The dust bin of a robot vacuum is split by an upright filter into a dirty room and a narrow clean one, from which the fan draws at up to 2,500 Pa. A snap-on lid covers both. Air must leak neither in from outside nor over the filter. Lengths run from the bin's clean end.

- Bin rim: 86 x 49.5 mm outside, corner radius 3, walls 2 mm.
- Filter: its top is level with the rim and runs across the bin from 6.8 to 13.8 mm.
- Lid: flat, and it latches 1.3 mm above the rim.
- Under the lid, a finger dish hangs into the dirty room from 25 to 61 mm, and two ribs stand 2.2 mm in from the long sides.
- The lid comes off for washing, and the seal should come with it.

Two leaks have to be closed at one level, so one flat seal does both. It is cut from 2 mm foam sheet and glued to the lid.

The latched lid squeezes it to 1.3 mm, or 35%. That takes up unevenness in two moulded parts without a strong latch.

The outline follows the bin's rim, with the same 3 mm corners. Inside are two openings, 4.8 and 70.2 mm long and both 45.5 mm wide. The border is 2 mm, as wide as the walls it lands on, and the larger opening lets the dish and ribs through.

The bar between the openings is 7 mm wide and lies on the filter's full thickness. Without it, dirty air would pass over the top of the filter to the fan.

The model, in build123d:

```python
"""Bin gasket. Seals the lid to the rim and to the filter's frame. The bin's clean end is at x = -16, and the face at z = 2 is glued to the lid."""

from build123d import *

DRAFT = 0.6  # on every moulded wall
WALL = 2
THIN_FOAM = 2
BIN = (-16, 70, 35, 84.5)
FILTER_X = BIN[0] + 6.8
FILTER_T = 7


def poly(*corners):
    """A sketch through corners (x, y) or (x, y, corner radius)."""
    points = [c[:2] for c in corners]
    clockwise = sum(a[0] * b[1] - b[0] * a[1] for a, b in zip(points, points[1:] + points[:1])) < 0
    face = Face(Wire.make_polygon(points[::-1] if clockwise else points))
    for x, y, *radius in corners:
        if any(radius):
            face = face.fillet_2d(radius[0], [face.vertices().sort_by_distance((x, y, 0))[0]])
    return face


def rect(x0, x1, y0, y1, r=0):
    return poly((x0, y0, r), (x1, y0, r), (x1, y1, r), (x0, y1, r))


def prism(sketch, z0, z1, draft=DRAFT, on=Plane.XY):
    """The sketch extruded from z0 to z1, narrowing by the draft as it goes."""
    solid = Solid.extrude(Pos(0, 0, z0) * sketch, (0, 0, z1 - z0))
    if draft:
        sides = [f for f in solid.faces() if abs(f.normal_at().Z) < 0.5]
        solid = solid.draft(sides, Plane((0, 0, z0), z_dir=(0, 0, z1 - z0)), draft)
    return on.location * solid


def pad(*solids):
    add(list(solids))


def cut(*solids):
    add(list(solids), mode=Mode.SUBTRACT)


x0, x1, y0, y1 = BIN
with BuildPart() as seal:
    pad(prism(rect(*BIN, 3), 0, THIN_FOAM, 0))
    cut(*(prism(rect(*xs, y0 + WALL, y1 - WALL, 1.4), -1, 3, 0) for xs in ((x0 + WALL, FILTER_X), (FILTER_X + FILTER_T, x1 - WALL))))

result = seal.part
```
